Rear half of a snap-in motor unit for a school kit; 8,000 a year. Datum: the output axis at the seam with the front half, z forward.
- Motor: can 20 x 15 x 25 mm, axis at (0, -20.2), nose face at z -18.9, nose 6 mm across.
- Three steel gear pins, 1.5 mm across, at (10.9, -15.1), (18.2, -5.6) and (13.9, 5.6). Their gears end at z -19.4, -15.4 and -11.4; each pin goes on 4.4 mm further. Centre distances must hold.
- Output gear's collar, 21 mm across, and in front of it the hub, 20.6 mm, turn on the output axis. Tooth load: 22 N.
- Front half: screws at (23.5, 4) and (-23.5, 0); a peg at (7, 17), 2.4 mm across and 2 mm long; two snap pads with their outer face at x 30.1, at y ±20, 13.9 mm wide and 3.5 mm thick, which reach 6 mm behind the seam.
- Rear cover: screws at (25, -25) and (-25, 6); 1.55 mm holes that hold the gear pins' rear ends. Circuit board: screws at (-24, -7) and (-17, -23), seat at z -15.6.
- Frame post: face at x -30.1, windows at y ±20, 12.0 mm square behind a 3.9 mm border.
- Other blocks: their snaps enter sockets that the seam halves, at x -20, 0 and 20 in the top edge (y 29.9) and at x ±20 in the bottom edge (y -29.9).

The centre distances matter most, so the motor, the pins and the output bearing all locate in this one piece, and one mould sets them.

A saddle with a 1.6 mm floor stands out behind the shell. Its 6.05 mm bore centres the motor's nose. It is only 11 mm wide, so the can's flat sides stay open. The core that forms it reaches through the motor's own opening.

Each pin is pressed into a 1.48 mm hole in its own post. The posts end 0.15 mm short of the gears, which leaves about 3.9 mm of grip past the lead-in, over two and a half diameters. A sleeve with a bore of 21.2 mm at its rear mouth carries the output gear's collar and the hub.

The rest is ABS shell, with 1.8 mm walls: wells for the seam's screws, bosses 6 mm tall for the cover, posts for the board, and a slot for the motor's wires. Both snaps stand whole on pads that cross the seam, so their fingers aren't split.

The two bottom sockets fall short. A block's barbs stand 6.35 mm from the middle of its snap, but the roof of these sockets is 6.07 mm from the seam, with no ledge behind the border. A snap turned with its fingers front and rear catches only by its front barb, with about half its hold. Each roof needs a recess down to z -6.6, from y -26 to -24, at x 15.4 to 20 and at x -24.6 to -20. It opens towards the seam, so it needs no slide in the mould.

CAD program (CadQuery, mm):

```python
"""Motor back."""

import math
import cadquery as cq

GRID, BODY, WINDOW, DRAFT, LEAST_DRAFT = 20, 19.8, 12, 1, 0.6
HALF, SHOULDER, BAR = BODY / 2, GRID - BODY / 2, (BODY - WINDOW) / 2
MOUTH = WINDOW + 0.14
LEAD_IN = 0.4
RUN, FLOAT = 0.15, 0.3  # a side in a running fit; each way along an axle
SNAP_IN, SNAP_OUT, BARB, BARB_LAND, SNAP_LENGTH, ROOT = 4.75, 5.95, 0.4, 0.2, 5.7, 0.3
FINGER_FROM, FINGER_WIDTH, TAB_FROM, TAB_LENGTH = 0.2, 4.2, 1, 3.4  # offset, so that snaps on neighbouring faces pass each other
FINGER_TIP, SINK, SLIT = 5.65, 2.4, 1  # a finger is rooted under the shoulder, with a slit round it, and strains 1.1 %
BARB_FOOT, BARB_RAMP = BAR - 0.06, 60  # the ramp presses on the window's inner edge: about 11 N to snap on, 27 N to pull off
BARB_OUT, CREST = SNAP_OUT + BARB, BARB_FOOT + BARB / math.tan(math.radians(BARB_RAMP))
SNAP_PAD, PAD_WALL = (2 * BARB_OUT + SLIT + 0.2, WINDOW / 2), 3.5  # a snap of a split housing stands whole on a pad of one shell
WALL, PLATE, WEB = 1.8, 2, 1.6
SHORT_SCREW = 9.5
TIP_ROOM = 0.6
PILOT, CLEAR, HEAD_ROOM, BOSS, WELL, WELL_DEPTH = 1.85, 2.4, 4.8, 5, 7.4, 3.5
MODULE_X, MODULE_Y = 2 * (GRID + SHOULDER), 2 * (GRID + HALF)
CORNER_ROOM, CORNER_WALL, CORNER_CUT = 7.2, 1.5, 2.6
PEG = (2.4, 2)
GEAR_MODULE = 0.5
PINION_TEETH = 12
WHEEL_TEETH = 36
OUTPUT_TEETH = 48
CLUSTER_HEIGHT = 7.4
STAGE = 4
OUTPUT_D = 21
OUTPUT_PLAY = 0.2
OUTPUT_BACK = -11.1
OUTPUT_FLANGE = (23.6, 1.5)
SLEEVE_D = 24.4
PIN_D = 1.5
PIN_LENGTH = 14
PIN_GRIP = 0.02
PIN_POST = 3.6
PIN_SUNK = 2.2
MOTOR_AT = cq.Vector(0, -20.2, 0)
MOTOR_CAN = (20, 15, 25)
MOTOR_BELL = (10, 2)
MOTOR_FACE, MOTOR_PLAY, NOSE_BORE, SADDLE, PINION_ROOM = HALF - WALL - MOTOR_BELL[1] - MOTOR_CAN[2], 0.1, 6.05, 11, 8.2
FIRST_STAGE, FIRST_PIN_ANGLE, LAST_PIN_ANGLE = -26.8, 25, 22
COVER_TOP = 17.5
COVER_BOSS = 6
MOTOR_PEG = (7, 17)
SHELL_SCREWS, COVER_SCREWS, WIRE_SLOT, WIRE_SLOT_AT = [(23.5, 4), (-23.5, 0)], [(25, -25), (-25, 6)], (6.4, 5), (-16.6, 2.5)
MOTOR_BOARD_AT = cq.Vector(-20.3, -14, -15.6)
MOTOR_BOARD_HOLES = [(-3.7, -7), (3.3, 9)]


def polar(length, angle):
    return cq.Vector(length * math.cos(math.radians(angle)), length * math.sin(math.radians(angle)), 0)


SMALL_STEP, LARGE_STEP = GEAR_MODULE * (PINION_TEETH + WHEEL_TEETH) / 2, GEAR_MODULE * (PINION_TEETH + OUTPUT_TEETH) / 2
FIRST_PIN = MOTOR_AT + polar(SMALL_STEP, FIRST_PIN_ANGLE)
LAST_PIN = polar(LARGE_STEP, LAST_PIN_ANGLE)
PIN_SPAN = LAST_PIN - FIRST_PIN
MIDDLE_PIN_ANGLE = math.degrees(math.atan2(PIN_SPAN.y, PIN_SPAN.x) - math.acos(PIN_SPAN.Length / 2 / SMALL_STEP))
GEAR_PINS = [FIRST_PIN, FIRST_PIN + polar(SMALL_STEP, MIDDLE_PIN_ANGLE), LAST_PIN]
GEAR_LEVELS = [FIRST_STAGE + STAGE * k for k in range(len(GEAR_PINS))]
PCB = 1.6
X, Y, Z = cq.Vector(1, 0, 0), cq.Vector(0, 1, 0), cq.Vector(0, 0, 1)


def lean(depth, angle=DRAFT):
    return depth * math.tan(math.radians(angle))


def flip(body):
    return body.rotate((0, 0, 0), (1, 0, 0), 180)


def half_turn(body):
    return body.rotate((0, 0, 0), (0, 0, 1), 180)


def taper(length, width, height, angle=DRAFT):
    """A drafted block that stands on z = 0 and narrows upward; a negative height hangs it below."""
    block = cq.Workplane("XY").rect(length, width).extrude(abs(height), taper=angle)
    return block if height > 0 else flip(block)


def post(d, height, angle=LEAST_DRAFT):
    """A drafted round post or hole, d across at z = 0."""
    pin = cq.Workplane(obj=cq.Solid.makeCone(d / 2, d / 2 - lean(abs(height), angle), abs(height)))
    return pin if height > 0 else flip(pin)


def mouth(d, depth):
    """The lead-in of a round hole, d across at z = 0 and widening upward."""
    return cq.Workplane(obj=cq.Solid.makeCone(d / 2, d / 2 + depth, depth))


def lead_in():
    """The chamfer round a window's mouth, below z = 0."""
    return taper(MOUTH + 2 * LEAD_IN, MOUTH + 2 * LEAD_IN, -LEAD_IN - 0.1, 45)


def snap_side():
    """One side of a snap, at +x: a barbed finger that thickens to a filleted root under the shoulder at z = 0, and a guide tab."""
    inner, foot = lambda z: (SNAP_IN + lean(z, LEAST_DRAFT), z), BARB_OUT + SLIT / 2
    bend = SLIT / 2 * math.sqrt(0.5)
    finger = (
        cq.Workplane("XZ", origin=(0, FINGER_FROM, 0))
        .moveTo(*inner(-SINK))
        .lineTo(foot, -SINK)
        .threePointArc((foot - bend, SLIT / 2 - SINK - bend), (BARB_OUT, SLIT / 2 - SINK))
        .lineTo(BARB_OUT, 0)
        .lineTo(SNAP_OUT, LEAD_IN)
        .lineTo(SNAP_OUT, BARB_FOOT)
        .lineTo(BARB_OUT, CREST)
        .lineTo(BARB_OUT, CREST + BARB_LAND)
        .lineTo(FINGER_TIP, SNAP_LENGTH)
        .lineTo(*inner(SNAP_LENGTH))
        .close()
        .extrude(-FINGER_WIDTH)
        .intersect(taper(GRID, FINGER_WIDTH, HALF, LEAST_DRAFT).translate((0, FINGER_FROM + FINGER_WIDTH / 2, -SINK)))
    )
    tab = (
        cq.Workplane("XZ")
        .polyline([inner(-ROOT), (SNAP_OUT, -ROOT), (SNAP_OUT, TAB_LENGTH), inner(TAB_LENGTH)])
        .close()
        .extrude(HALF)
        .intersect(
            taper(GRID, SNAP_OUT - TAB_FROM + 2 * lean(ROOT, LEAST_DRAFT), HALF, LEAST_DRAFT)
            .translate((0, -(TAB_FROM + SNAP_OUT) / 2, -ROOT))
        )
        .faces(">Z").edges(">X or <Y").chamfer(LEAD_IN)
    )
    return finger.union(tab)


def snap():
    """A snap that points up from z = 0, its fingers at +x and -x."""
    side = snap_side()
    return side.union(half_turn(side))


def snap_relief():
    """The pockets in which a snap's fingers are rooted, below z = 0."""
    pocket = (
        taper(BARB_OUT - SNAP_IN + 2 * SLIT, MOUTH / 2 + TAB_FROM, -SINK, LEAST_DRAFT)
        .translate(((SNAP_IN + BARB_OUT) / 2, (MOUTH / 2 - TAB_FROM) / 2, 0))
    )
    return pocket.union(half_turn(pocket))


def seat(origin, out, fingers=Z):
    """A face of the grid: z points out of it, and x to a finger of the snap on it."""
    return cq.Plane(origin=origin, xDir=fingers, normal=out).location


MODULE_CORNERS = [(x, y) for x in (1, -1) for y in (1, -1)]
MODULE_SNAPS = [seat((MODULE_X / 2, y * GRID, 0), X, Y) for y in (1, -1)]
SHELL_WELL = (HALF - WELL_DEPTH, WELL_DEPTH)


def edge_window():
    """The upper half of a window in a module's edge at +y, open to the seam at z = 0."""
    notch = taper(MOUTH + 0.1, 2 * BAR, MOUTH / 2, LEAST_DRAFT).translate((0, MODULE_Y / 2 - BAR / 2, 0))
    return notch.union(lead_in().val().moved(seat((0, MODULE_Y / 2, 0), Y)))


def module_shell():
    """Half a module above z = 0: a socket cell at each corner, two snaps on pads at +x, and notches for the other half's pads at -x."""
    near = GRID - CORNER_ROOM
    arm = 2 * (near - CORNER_WALL)
    far, side = MODULE_X / 2 - PAD_WALL, GRID + WINDOW / 2
    pockets = (
        cq.Workplane("XY")
        .polyline([(near + CORNER_CUT, near), (far, near), (far, side), (near, side), (near, near + CORNER_CUT)])
        .close()
        .extrude(WINDOW / 2, taper=LEAST_DRAFT)
        .mirror("YZ", union=True)
        .mirror("XZ", union=True)
    )
    shell = (
        taper(MODULE_X, MODULE_Y, HALF, LEAST_DRAFT)
        .cut(taper(MODULE_X - 2 * WALL, arm, HALF - WALL, LEAST_DRAFT))
        .cut(taper(arm, MODULE_Y - 2 * WALL, HALF - WALL, LEAST_DRAFT))
        .cut(pockets)
    )
    window = edge_window()
    for x, y in MODULE_CORNERS:
        shell = shell.cut((window if y > 0 else half_turn(window)).translate((x * GRID, 0, 0)))
    for y in (GRID, -GRID):
        shell = shell.union(
            taper(PAD_WALL, SNAP_PAD[0], -SNAP_PAD[1], LEAST_DRAFT).translate((MODULE_X / 2 - PAD_WALL / 2, y, 0))
        ).cut(
            taper(PAD_WALL + 0.2, SNAP_PAD[0] + 0.2, SNAP_PAD[1] + 0.1, LEAST_DRAFT)
            .translate((PAD_WALL / 2 - MODULE_X / 2, y, 0))
        )
    for place in MODULE_SNAPS:
        shell = shell.cut(snap_relief().val().moved(place)).union(snap().val().moved(place))
    return shell


def screw_well(floor, depth):
    """A screw's counterbore, down from z = 0, and the clearance hole through its floor."""
    return post(HEAD_ROOM + 2 * lean(depth, LEAST_DRAFT), -depth).union(
        post(CLEAR + 2 * lean(depth + floor, LEAST_DRAFT), -depth - floor)
    )


SLEEVE_END = OUTPUT_FLANGE[1] / 2 + OUTPUT_PLAY


def motor_shell():
    """Half a module with a socket in the middle of its top edge, walled off from the gears, and a sleeve for the hub."""
    arm = 2 * (GRID - CORNER_ROOM) - CORNER_WALL
    return (
        module_shell()
        .union(
            taper(arm, BAR - 2 * FLOAT + 2 * lean(HALF - WALL - WINDOW / 4, LEAST_DRAFT), WALL - HALF, LEAST_DRAFT)
            .translate((0, MODULE_Y / 2 - BAR / 2 - FLOAT, HALF - WALL))
        )
        .cut(edge_window())
        .union(taper(arm, CORNER_WALL, WALL - HALF, LEAST_DRAFT).translate((0, MOTOR_PEG[1], HALF - WALL)))
        .union(post(SLEEVE_D, SLEEVE_END + WALL - HALF).translate((0, 0, HALF - WALL)))
    )


COVER_PILOT = SHORT_SCREW - PCB + TIP_ROOM
REAR_OPENING = GRID + MOUTH / 2 - COVER_TOP
REAR_OPENINGS = [(x * GRID, COVER_TOP + REAR_OPENING / 2, -HALF) for x in (1, -1)]
SADDLE_FACE = MOTOR_FACE - MOTOR_PLAY
BOARD_POSTS = [(MOTOR_BOARD_AT.x + x, MOTOR_BOARD_AT.y - y, MOTOR_BOARD_AT.z) for x, y in MOTOR_BOARD_HOLES]


def can_room():
    """The room for the motor's can in the rear shell, from its saddle to the inner face of the shell's wall."""
    r, flat = MOTOR_CAN[0] / 2 + MOTOR_PLAY, MOTOR_CAN[1] / 2 + MOTOR_PLAY
    x = math.sqrt(r**2 - flat**2)
    return (
        cq.Workplane("XY")
        .moveTo(-x, -flat)
        .lineTo(x, -flat)
        .threePointArc((r, 0), (x, flat))
        .lineTo(-x, flat)
        .threePointArc((-r, 0), (-x, -flat))
        .close()
        .extrude(WALL - HALF - SADDLE_FACE, taper=-LEAST_DRAFT)
        .translate(MOTOR_AT + Z * SADDLE_FACE)
    )


def make_motor_back():
    """The rear half: the hub's rear bearing, a saddle that locates the motor's nose, and the posts of the gear pins and the board"""
    shell = motor_shell().rotate((0, 0, 0), (0, 1, 0), 180)
    shell = shell.union(post(SLEEVE_D, OUTPUT_BACK + FLOAT + HALF).translate((0, 0, -HALF)))
    saddle_height = WEB - HALF - SADDLE_FACE
    saddle = post(MOTOR_CAN[0] + 2 * PLATE, -saddle_height).intersect(taper(2 * GRID, SADDLE, -saddle_height, LEAST_DRAFT))
    shell = shell.union(saddle.translate(MOTOR_AT - Z * HALF))
    shell = shell.cut(post(PINION_ROOM, WEB + MOTOR_PLAY).translate(FIRST_PIN + Z * (SADDLE_FACE - WEB)))

    for x, y in SHELL_SCREWS:
        shell = shell.union(post(WELL, HALF - WALL).translate((x, y, WALL - HALF)))
    shell = shell.union(post(BOSS, HALF - WALL).translate((*MOTOR_PEG, WALL - HALF)))
    shell = shell.union(post(PIN_POST, 2 * WEB, DRAFT).translate(LAST_PIN + Z * (WALL - HALF)))
    for x, y in COVER_SCREWS:
        shell = shell.union(post(BOSS + 0.4, -COVER_BOSS).translate((x, y, -HALF)))
    for x, y, z in BOARD_POSTS:
        shell = shell.union(post(BOSS, z + HALF).translate((x, y, -HALF)))
    shell = shell.cut(can_room())

    for pin, level in zip(GEAR_PINS, GEAR_LEVELS):
        shell = (
            shell
            .union(post(PIN_POST + 0.2, level + CLUSTER_HEIGHT + RUN + HALF, DRAFT).translate(pin - Z * HALF))
            .cut(
                cq.Workplane("XY").circle((PIN_D - PIN_GRIP) / 2).extrude(PIN_LENGTH)
                .translate(pin + Z * (level - PIN_SUNK))
            )
            .cut(flip(mouth(PIN_D - PIN_GRIP, FLOAT)).translate(pin + Z * (level + CLUSTER_HEIGHT + RUN + FLOAT)))
        )

    nose = cq.Workplane("XY").circle(NOSE_BORE / 2).extrude(WEB, both=True)
    shell = shell.cut(nose.translate(MOTOR_AT + Z * SADDLE_FACE))
    shell = shell.cut(mouth(NOSE_BORE, FLOAT).translate(MOTOR_AT + Z * (SADDLE_FACE - FLOAT)))
    shell = shell.cut(post(OUTPUT_D + OUTPUT_PLAY, HALF).translate((0, 0, OUTPUT_BACK + FLOAT)))
    for at in REAR_OPENINGS:
        shell = shell.cut(taper(MOUTH, REAR_OPENING, BAR + 0.5).translate(at))
    for x, y in SHELL_SCREWS:
        shell = shell.cut(flip(screw_well(*SHELL_WELL)).translate((x, y, -HALF)))
    for at in [(x, y, -HALF - COVER_BOSS) for x, y in COVER_SCREWS] + BOARD_POSTS:
        shell = shell.cut(post(PILOT, COVER_PILOT).translate(at))
    shell = shell.cut(
        cq.Workplane("XY").box(*WIRE_SLOT, WALL, centered=(True, True, False)).translate((*WIRE_SLOT_AT, -HALF))
    )
    return shell.cut(post(PEG[0] + 0.1, -PEG[1] - 0.5).translate((*MOTOR_PEG, 0)))


result = make_motor_back()
```
